A tether reel's drum is slowed or locked by a rubber pad pressed on its flange, and this part lets a wet or gloved hand do the pressing; 150 a year. It screws through an M16 × 1.5 thread in a 6 mm aluminium frame whose inner face is 14 mm from the flange. The pad is 13 mm across and 4 mm thick with a stem 6 mm long, made to grip in a 6 mm hole, and half a turn must take it from first touch to lock. A crank sweeps past outside the frame and comes no nearer than 50 mm to the screw's axis; salt water gets everywhere.

Fine control comes from the thread: half a turn moves the pad 0.75 mm, which squeezes 4 mm of rubber from a light drag to a lock.

The knob is turned from acetal bar. Acetal does not corrode or seize in an aluminium thread full of salt, and it runs without grease.

The shank is 22 mm long. With the pad just touching, it reaches 10 mm past the frame's inner face, fills the 6 mm thread and leaves 6 mm under the head, so the head never meets the frame before the brake locks. A relief ends the thread below the head.

A 7 mm deep blind hole in the end takes the pad's stem as a press fit, so a worn pad pulls out. The head is 36 mm across and 12 mm thick, well clear of the crank. Six milled flutes, 4 mm deep, give wet fingers a hold.

The model, in build123d:

```python
"""Brake knob."""

import math
from collections import namedtuple
from functools import cache
from build123d import *

BRAKE_THREAD = 16
DOWN = (0, 0, -1)


def polar(r, degrees):
    return r * math.cos(math.radians(degrees)), r * math.sin(math.radians(degrees))


Bore = namedtuple("Bore", "at along d depth tap tap_depth pitch sink ream", defaults=(0, 0, 0, 0, False))


def plain(at, along, d, depth, ream=False):
    return Bore(at, along, d, depth, ream=ream)


def drill(bores):
    """Cuts the holes from the part that is being built; threads are plain, at the major diameter."""
    tools = []
    for b in bores:
        mouth = b.sink or b.tap or b.d
        step = [(b.d / 2, (b.sink - b.d) / 2)] if b.sink else [(b.tap / 2, b.tap_depth), (b.d / 2, b.tap_depth)] if 0 < b.tap_depth < b.depth else []
        last = b.d if step else mouth
        points = [(0, -0.6), (mouth / 2, -0.6), *([(mouth / 2, 0)] if b.sink else []), *step, (last / 2, b.depth), (0, b.depth)]
        tools.append(Solid.revolve(Face(Wire.make_polygon([(r, 0, z) for r, z in points])), 360, Axis.Z).moved(Plane(b.at, z_dir=b.along).location))
    add(tools, mode=Mode.SUBTRACT)


Turned = namedtuple("Turned", "outer inner grooves", defaults=((), ()))  # (d, z) with z rising; grooves: (z, width, root d)


def stepped(z, *steps, bore=False, edge=0.4):
    """Profile from z on, by steps (d, to z) or cones (d, d, to z); corners that stand out are chamfered by edge."""
    corners = []
    for step in steps:
        corners += [p for p in ((step[0], z), (step[-2], step[-1])) if p not in corners[-1:]]
        z = step[-1]
    out, inward = [], 1 if bore else -1
    for k, (d, z) in enumerate(corners):
        for other, way in ((k - 1, 1), (k + 1, -1)):
            is_end = not 0 <= other < len(corners)
            rise = 99 if is_end else (corners[other][0] - d) * inward / 2 * (corners[other][1] == z)
            if rise > 0 and d and corners[k + way][0] == d:
                size = min(edge, rise)
                out += [(d + 2 * inward * size, z), (d, z + way * size)][::way]
                break
        else:
            out.append((d, z))
    return [p for k, p in enumerate(out) if not k or math.dist(p, out[k - 1]) > 1e-6]


def turn(shape):
    """Adds the turned shape about z to the part that is being built."""
    inner = list(shape.inner)
    ends = [(0, shape.outer[-1][1]), (0, shape.outer[0][1])]
    tool = lambda points: Face(Wire.make_polygon([(d / 2, 0, z) for d, z in points]))
    section = tool([*shape.outer, *ends])
    if inner:
        section = section.cut(tool([*inner, (0, inner[-1][1]), (0, inner[0][1])]))
    for z, width, root in shape.grooves:
        outside = is_outside(shape, z + width / 2, root)
        mouth = diameter_at(shape.outer, z + width / 2) + 2 if outside else diameter_at(inner, z + width / 2) - 2
        section = section.cut(tool([(root, z), (mouth, z), (mouth, z + width), (root, z + width)]))
    revolve(section.faces(), Axis.Z)


def diameter_at(profile, z):
    return next((a + (b - a) * (z - u) / (v - u) for (a, u), (b, v) in zip(profile, profile[1:]) if u <= z < v), 0)


def is_outside(shape, z, root):
    """A groove belongs to the face that is nearer to its root."""
    bore = diameter_at(shape.inner, z)
    return not bore or diameter_at(shape.outer, z) - root <= root - bore


def turned(shape, holes=()):
    """A lathe piece with the holes that are drilled after turning."""
    with BuildPart() as piece:
        turn(shape)
        if holes:
            drill(holes)
    return piece.part


PAD_STEM_D = 6
PAD_STEM_L = 6
KNOB_SHANK = 22
KNOB_D = 36
BRAKE_KNOB = Turned(stepped(0, (BRAKE_THREAD, KNOB_SHANK), (KNOB_D, KNOB_SHANK + 12), edge=1), [(PAD_STEM_D, 0), (PAD_STEM_D, PAD_STEM_L + 1)], [(KNOB_SHANK - 3, 3, BRAKE_THREAD - 2.2)])
KNOB_FLUTES = [plain((*polar(KNOB_D / 2 + 1, 60 * k), KNOB_SHANK + 12), DOWN, 10, 12.5) for k in range(6)]


@cache
def make_brake_knob():
    return turned(BRAKE_KNOB, KNOB_FLUTES)


result = make_brake_knob()
```
